- Upright board behind a toy kitchen's worktop. It carries three pegs on which utensils hang.
- Datum: top of the carcass uprights, middle upright's centre.
- Fixes to the flat rear edges of three 9 mm uprights at x = -258, 0 and 258, and of a 9 mm worktop that lies on them, 535 mm wide, its edges rounded to 2 mm. The back panel's grooves end 40 mm below the datum; screws must stay above them.
- Pegs: turned, on the front, with a pilot hole for a 4 mm screw. They belong over the right half, centred at x = 129.
- Each utensil is up to 36 mm wide and reaches 168 mm below its peg. It must hang clear of the worktop.
- Load: 90 N forward on any peg.
- The rear stands against a wall.
- Packs within 600 x 450 mm; 10,000 a year.

The pegs set the height. They stand 197 mm above the datum, which leaves the utensils 20 mm clear of the worktop. An 80 mm pitch leaves 44 mm between blades. With 29 mm of board above the pegs and 39 mm of lap behind the uprights, the board is 535 x 265 mm. It is 9 mm MDF, routed and painted.

A forward pull tips the board over the worktop's rear edge and draws its lower screws. These sit 30 mm below the datum, as low as the grooves sensibly allow. The right-hand peg, 209 mm from the middle, loads the outer screw most: 90 x 190 / 37 x 209 / 258 = 374 N. The holes therefore suit long screws into the uprights. Two more go into the worktop's edge.

Every hole is countersunk from behind, so the front shows only pegs and the board can touch the wall. The top corners have a 28 mm radius, and the edges are rounded to 1.5 mm.

CAD program (FreeCAD, mm):

```python
"""Splashback.

Origin: middle of the lower edge, on the front face; the rear looks toward +Y.
The brief's datum, the top of the uprights, is at z = 39.
HEIGHT and SPLASH_SCREW_Z count from the foot of the uprights.
"""

import FreeCAD as App
import Part
from FreeCAD import Vector

T = 9
EASE = 1.5
CORNER = 4
WIDTH = 525
HEIGHT = 380
TOP_LIP = 5
SPLASH_H, SPLASH_LAP, SPLASH_R = 265, 39, 28
KNOB_PITCH = 80
PEG_Z = 236
SPLASH_SCREW_Z = 350
CLEAR3 = 3.4
HEAD3 = 6
CLEAR4 = 4.5
HEAD4 = 8
SIDE_X = (WIDTH - T) / 2
BAY_X = SIDE_X / 2
TOP_W = WIDTH + 2 * TOP_LIP
SPLASH_Z = HEIGHT - SPLASH_LAP
PAIR = (-1, 1)
UPRIGHTS = (-SIDE_X, 0, SIDE_X)
KNOBS = [i * KNOB_PITCH for i in (-1, 0, 1)]

# Screw and peg places are (z, x) on the face that looks toward +Y.
PEGS = [(PEG_Z, BAY_X + x) for x in KNOBS]
SPLASH_SCREWS = [(SPLASH_SCREW_Z - SPLASH_Z, x) for x in UPRIGHTS]
EDGE_SCREWS = [(SPLASH_LAP + T / 2, i * BAY_X) for i in PAIR]  # through the splashback into the worktop


def runs_through(edge):
    """True for an edge that runs from the front face toward the rear."""
    return abs(edge.Vertexes[0].Y - edge.Vertexes[-1].Y) > 1e-4


def countersunk(places, clear, head):
    """Through holes with 90 degree countersinks in the rear face."""
    tools = []
    for z, x in places:
        top = Vector(x, T, z)
        down = Vector(0, -1, 0)
        tools.append(Part.makeCylinder(clear / 2, T, top, down))
        tools.append(Part.makeCone(head / 2, 0, head / 2, top, down))
    return tools


board = Part.makeBox(TOP_W, T, SPLASH_H, Vector(-TOP_W / 2, 0, 0))
board = board.makeFillet(
    SPLASH_R,
    [e for e in board.Edges if runs_through(e) and e.CenterOfMass.z > SPLASH_H / 2],
)
board = board.makeFillet(
    CORNER,
    [e for e in board.Edges if runs_through(e) and e.CenterOfMass.z < SPLASH_H / 2],
)
board = board.makeFillet(EASE, [e for e in board.Edges if not runs_through(e)])

result = board
for tool in (
    countersunk(SPLASH_SCREWS + EDGE_SCREWS, CLEAR3, HEAD3)
    + countersunk(PEGS, CLEAR4, HEAD4)
):
    result = result.cut(tool)

Part.show(result)
```
